An operator opens this door by hand to change the abrasive on a sanding drum, and it must stay shut by itself in work. Ten a year. Zero is the hinge axis, which runs across the machine. Two side plates, 5 mm thick with inner faces 405 mm from the middle, hold 8 mm pivot screws. Their rear edges stand 13 mm inside the axis. A nose on each reaches 30 mm outside it, with its top 11 mm above. The opening goes up to 110 mm above the axis. Boards pass underneath, with their sanded face 20 mm below it. The door carries a 25 g switch magnet on two M4 screws, 22 mm apart, 290 mm to one side and 91 mm up. It keeps dust and fingers apart; nothing leans on it.

A wide, light flap calls for sheet: 2 mm 5052, laser cut and folded. Lips along the top and bottom stiffen it, and the upper one is also the pull.

Two ears folded toward the operator carry the 8.2 mm pivot holes, 1 mm inside the side plates. The sheet stands about 12 mm inside the axis, so the door's own weight of some 0.65 kg holds it shut. That is a light force, and vibration has to be tried.

Up to 28 mm from the lower fold line the sheet is 800 mm wide and fits between the side plates. Above that it is 820 mm wide. These shoulders meet the plates' rear edges when shut, and rest on the noses when the door has dropped through 90 degrees. Both stops come free with the outline.

The lower lip ends 14 mm below the axis, 6 mm above the sanded face, which leaves room for the unsanded board.

The part in build123d (millimetres):

```python
"""Drum door. It closes the head toward the operator, and is pulled down by its upper lip to change the abrasive.

x runs across the machine from its middle, y is up and z points to the operator. y = 0 is the lower fold line, 10 mm below the hinge axis; z = 0 is the sheet's inner face, 13 mm inside the axis.
"""

import math
from build123d import *

X = Vector(1, 0, 0)
Z = Vector(0, 0, 1)
SIDES = RIGHT, LEFT = -1, 1
UP = (Align.CENTER, Align.CENTER, Align.MIN)
CORNER = (Align.MIN, Align.MIN)
CLEAR = {3: 3.4, 4: 4.5, 5: 5.5, 6: 6.6, 8: 9, 10: 11}
CELL = 30
WIDTH = 1000
OUTSIDE = WIDTH / 2
POST_Y = OUTSIDE - 2 * CELL
ARM_REAR = 255
SHOULDER_SCREW = dict(d=8, thread=11, head=13, high=5.5, key=4)  # ISO 7379, M6
COVER_T = 2
END_GUARD_T = 5
END_GUARD_Y = POST_Y - CELL - END_GUARD_T
DOOR_Z, DOOR_LIP, DOOR_PIVOT, DOOR_PLAY = (754, 872), 10, (268, 764), 1  # its lower edge clears the thickest board; it drops open, and its weight keeps it shut
DOOR_EAR = (22, 18)
DOOR_SHOULDER = 28
DOOR_SWITCH_Y = 290
DOOR_SWITCH_SCREWS = 22
DOOR_MAGNET_Z = 855


def at(point, z=Z, x=None):
    return Plane(origin=point, z_dir=z, x_dir=x).location


def plain(d, depth, along, points, sink=0):
    return [dict(at=tuple(p), along=tuple(along), d=d, depth=depth, countersink=sink) for p in points]


def holes(table):
    """Drills a table of holes into the piece that is being built."""
    for hole in table:
        r, depth = hole.get("ream", hole["d"]) / 2, hole["depth"]
        with Locations(at(hole["at"], hole["along"])):
            Cylinder(r, depth, align=UP, mode=Mode.SUBTRACT)
            if "tap" in hole:
                Cylinder(hole["tap"] / 2, hole["tap_depth"], align=UP, mode=Mode.SUBTRACT)
            if hole["countersink"]:
                Cone(hole["countersink"] / 2, r, hole["countersink"] / 2 - r, align=UP, mode=Mode.SUBTRACT)


def fold(start, end, leg, t, r, angle=90):
    """A flange that is folded up from a sheet on z = 0, which lies to the left of start-end. Its plane is the leg's outside, with y up the leg."""
    start, end, a = Vector(start), Vector(end), math.radians(angle)
    along = (end - start).normalized()
    out = along.cross(Z)
    normal = out * math.sin(a) - Z * math.cos(a)
    plane = Plane(origin=start + Z * (t + r) + normal * (t + r), x_dir=along, z_dir=normal)
    return dict(start=start, end=end, out=out, leg=leg, t=t, r=r, angle=angle, plane=plane)


def flange(f):
    along, width = f["plane"].x_dir, (f["end"] - f["start"]).length
    with BuildPart() as bent:
        with BuildSketch(Plane(origin=f["start"], x_dir=along, z_dir=-f["out"])):
            Rectangle(width, f["t"], align=(Align.MIN, Align.MAX))
        revolve(axis=Axis(f["start"] + Z * (f["t"] + f["r"]), -along), revolution_arc=f["angle"])
        with BuildSketch(f["plane"]):
            Rectangle(width, f["leg"], align=CORNER)
        extrude(amount=-f["t"])
    return bent.part


DOOR_H, DOOR_HALF, DOOR_WIDE = DOOR_Z[1] - DOOR_Z[0], END_GUARD_Y - DOOR_PLAY - 2 * COVER_T, END_GUARD_Y + END_GUARD_T
DOOR_FOLDS = [fold(start, end, leg, COVER_T, COVER_T) for start, end, leg in (
    ((-DOOR_HALF, 0), (DOOR_HALF, 0), DOOR_LIP), ((DOOR_WIDE, DOOR_H), (-DOOR_WIDE, DOOR_H), DOOR_LIP),
    ((DOOR_HALF, 0), (DOOR_HALF, DOOR_EAR[0]), DOOR_EAR[1]), ((-DOOR_HALF, DOOR_EAR[0]), (-DOOR_HALF, 0), DOOR_EAR[1]))]

with BuildPart() as door:
    with BuildSketch():
        Rectangle(2 * DOOR_HALF, DOOR_H, align=(Align.CENTER, Align.MIN))
        with Locations((0, DOOR_H)):
            Rectangle(2 * DOOR_WIDE, DOOR_H - DOOR_SHOULDER, align=(Align.CENTER, Align.MAX))  # its shoulders meet the end guards, shut and open
        with Locations(*[(DOOR_SWITCH_Y + s * DOOR_SWITCH_SCREWS / 2, DOOR_MAGNET_Z - DOOR_Z[0]) for s in SIDES]):
            Circle(CLEAR[4] / 2, mode=Mode.SUBTRACT)
    extrude(amount=COVER_T)
    add([flange(f) for f in DOOR_FOLDS])
    holes(plain(SHOULDER_SCREW["d"] + 0.2, 2 * DOOR_WIDE, X, [(-DOOR_WIDE, DOOR_PIVOT[1] - DOOR_Z[0], DOOR_PIVOT[0] - ARM_REAR)]))

result = door.part
```
